This is the body and grip of a ratchet handle, clamped between two steel strips. Datum: the wheel axis, x = 0, and the handle's middle plane.

The strips are 3 mm thick, with inner faces 4.5 mm apart. Their outline is a head of 18.2 mm radius, tapering to 19 mm wide at x = 32.5, with a round end at x = 162. Rivets of 6 mm pass at x = 60, 115 and 150.

Between the strips are a 32.2 mm toothed wheel and a 4 mm thick pawl. The pawl rocks about x = 24.5, needs x = 13.5 to 33.5 outside the wheel's tip circle, enters from one edge and has a thumb finger at each edge. A 4 mm plunger and spring lie along x, from 32.2 to a seat at 48.

A jaw plate passes 8.7 mm from the middle plane. Reach is limited to 200 mm. The hand pulls 250 N at x = 140. Expect brake fluid and -15 °C. Volume: 20,000 a year.

The strips take the bending, so the core only has to space them, house the ratchet and fit the hand. That suits moulded polypropylene, in an impact copolymer for the cold. It parts in the middle plane, and a slide from each edge forms the pawl slot, x = 13 to 34.

The core is 10.8 mm thick, so the strips lie 0.15 mm below its faces. Their seats have 0.3 mm of play and 1 degree of draft; the outer edges have 4 degrees. A 33.6 mm chamber clears the wheel, and a 4.2 mm slot guides the plunger and ends at its spring's seat.

The web between the strips is 4.5 mm thick. Windows core it out but stop 12 mm from each rivet's centre, so the clamped places stay solid. The grip swells to 32.8 mm, with six shallow flutes on each edge, and ends at x = 180. It is cored from one face only, against sink marks, so that face shows slots.

The part in CadQuery (millimetres):

```python
"""Handle core. Middle plane, the mould's parting, on z = 0."""

import math
import cadquery as cq

SIDE_W = 19
SIDE_HEAD_R = 18.2
SIDE_NECK = 32.5
SIDE_END = 162
GAP = 4.5  # between the side plates, and the width of the pawl's slots
RIVETS = (60, 115, 150)
RIVET_D = 6
CORE_T, CORE_DRAFT, CORE_EDGE, CORE_CORNER = 10.8, 4, 0.8, 2
RIM, SEAT_PLAY, SEAT_DRAFT = 1.9, 0.3, 1
BULGE_FROM, BULGE_AT, BULGE_W, TIP_AT, TIP_W = 98.5, 131, 32.8, 180, 7.5
FLUTES, FLUTE_PITCH, FLUTE_R, FLUTE_DEPTH = 6, 6.4, 1.8, 0.8
RUNOUT_L, RUNOUT_SLOPE = 4, 8  # the flutes fade out on the faces
SLOT_FROM, SLOT_TO = 13, 34
CHAMBER_D, SPRING_SLOT_W, CORE_HOLE = 33.6, 4.2, 6.4
RIVET_LAND = 2 * RIVET_D  # solid web from a rivet's centre to the windows and the spring's slot
WINDOWS = [(a + RIVET_LAND, b - RIVET_LAND) for a, b in zip(RIVETS, RIVETS[1:])]  # coring under the side plates
WINDOW_W = 13
CORING_L, CORING_W, CORING_PITCH, CORING_FLOOR = 18, 1.8, (19.5, 23.8), 3.5  # slots in the far face of the grip
TIP_POCKET = [(176.5, 2.2), (160.5, 9.8)]  # in the far face
SPRING_SEAT = RIVETS[0] - RIVET_LAND


def mirrored(half):
    """A half outline above the x axis, and its mirror image below."""
    return [*half, *[(x, -y) for x, y in reversed(half) if y]]


def head_line(radius, neck_y):
    """Where the taper from the neck touches the round head."""
    angle = math.atan2(neck_y, SIDE_NECK) + math.acos(radius / math.hypot(SIDE_NECK, neck_y))
    return radius * math.cos(angle), radius * math.sin(angle)


def side_outline(play=0):
    radius, half = SIDE_HEAD_R + play, SIDE_W / 2 + play
    touch, end = head_line(radius, half), SIDE_END - SIDE_W / 2
    wire = (
        cq.Workplane()
        .moveTo(*touch)
        .threePointArc((-radius, 0), (touch[0], -touch[1]))
        .lineTo(SIDE_NECK, -half)
        .lineTo(end, -half)
        .threePointArc((end + half, 0), (end, half))
        .lineTo(SIDE_NECK, half)
        .close()
        .val()
    )
    neck = cq.selectors.BoxSelector((SIDE_NECK - 1, -half - 1, -1), (SIDE_NECK + 1, half + 1, 1))
    return cq.Sketch().face(wire).vertices(neck).fillet(5).reset()


radius, half = SIDE_HEAD_R + RIM, SIDE_W / 2 + RIM
touch = head_line(radius, half)
outline = (
    cq.Workplane()
    .moveTo(*touch)
    .threePointArc((-radius, 0), (touch[0], -touch[1]))
    .lineTo(SIDE_NECK, -half)
    .lineTo(BULGE_FROM, -half)
    .threePointArc((BULGE_AT, -BULGE_W / 2), (TIP_AT, -TIP_W / 2))
    .lineTo(TIP_AT, TIP_W / 2)
    .threePointArc((BULGE_AT, BULGE_W / 2), (BULGE_FROM, half))
    .lineTo(SIDE_NECK, half)
    .close()
    .val()
)
bulge = cq.Edge.makeThreePointArc(
    cq.Vector(BULGE_FROM, half, 0), cq.Vector(BULGE_AT, BULGE_W / 2, 0), cq.Vector(TIP_AT, TIP_W / 2, 0)
)
centre = bulge.arcCenter()
along = [BULGE_AT + (k - (FLUTES - 1) / 2) * FLUTE_PITCH for k in range(FLUTES)]
flutes = [(x, centre.y + math.sqrt(bulge.radius() ** 2 - (x - centre.x) ** 2)) for x in along]
profile = (
    cq.Sketch()
    .face(outline)
    .push(mirrored([(x, y + FLUTE_R - FLUTE_DEPTH) for x, y in flutes]))
    .circle(FLUTE_R, mode="s")
    .reset()
    .vertices(cq.selectors.BoxSelector((SLOT_FROM, -radius, -1), (TIP_AT + 1, radius, 1)))
    .fillet(CORE_CORNER)
    .reset()
)
core = (
    cq.Workplane()
    .placeSketch(profile)
    .extrude(CORE_T / 2, taper=CORE_DRAFT)
    .faces(">Z")
    .edges()
    .fillet(CORE_EDGE)
)

slope = math.radians(RUNOUT_SLOPE)
for x, y in mirrored(flutes):
    side = math.copysign(1, y)
    runout = cq.Plane(
        origin=(x, y - side * RUNOUT_L, CORE_T / 2 + FLUTE_R),
        xDir=(1, 0, 0),
        normal=(0, side * math.cos(slope), -math.sin(slope)),
    )
    core = core.cut(cq.Workplane(runout).cylinder(2 * RUNOUT_L, FLUTE_R))

# seat of the side plate
seat = (
    cq.Workplane(origin=(0, 0, GAP / 2))
    .placeSketch(side_outline(SEAT_PLAY))
    .extrude(CORE_T / 2, taper=-SEAT_DRAFT)
)
core = core.cut(seat).mirror("XY", union=True)

# rooms in the web
core = (
    core.cut(cq.Workplane().cylinder(GAP, CHAMBER_D / 2))
    .cut(
        cq.Workplane(origin=(SLOT_FROM, 0, 0)).box(
            SLOT_TO - SLOT_FROM, 2 * radius, GAP, centered=(False, True, True)
        )
    )
    .cut(cq.Workplane().box(SPRING_SEAT, SPRING_SLOT_W, GAP, centered=(False, True, True)))
    .cut(cq.Workplane().pushPoints([(x, 0) for x in RIVETS]).cylinder(GAP, CORE_HOLE / 2))
)
for start, end in WINDOWS:
    window = cq.Workplane(origin=((start + end) / 2, 0, 0)).box(end - start, WINDOW_W, GAP)
    core = core.cut(window.edges("|Z").fillet(3))

# coring of the grip, from the far face
tip = mirrored(TIP_POCKET)
pocket = (
    cq.Sketch()
    .polygon([*tip, tip[0]])
    .face(side_outline(RIM), mode="s")
    .vertices()
    .fillet(0.6)
    .reset()
)
floor = CORE_T / 2 - CORING_FLOOR
tip_pocket = (
    cq.Workplane(cq.Plane(origin=(0, 0, floor), xDir=(1, 0, 0), normal=(0, 0, -1)))
    .placeSketch(pocket)
    .extrude(CORE_T, taper=-SEAT_DRAFT)
)
slots = (
    cq.Workplane(cq.Plane(origin=(BULGE_AT, 0, floor), xDir=(1, 0, 0), normal=(0, 0, -1)))
    .rarray(*CORING_PITCH, 2, 2)
    .slot2D(CORING_L, CORING_W)
    .extrude(CORE_T, taper=-SEAT_DRAFT)
)
result = core.cut(tip_pocket).cut(slots)
```
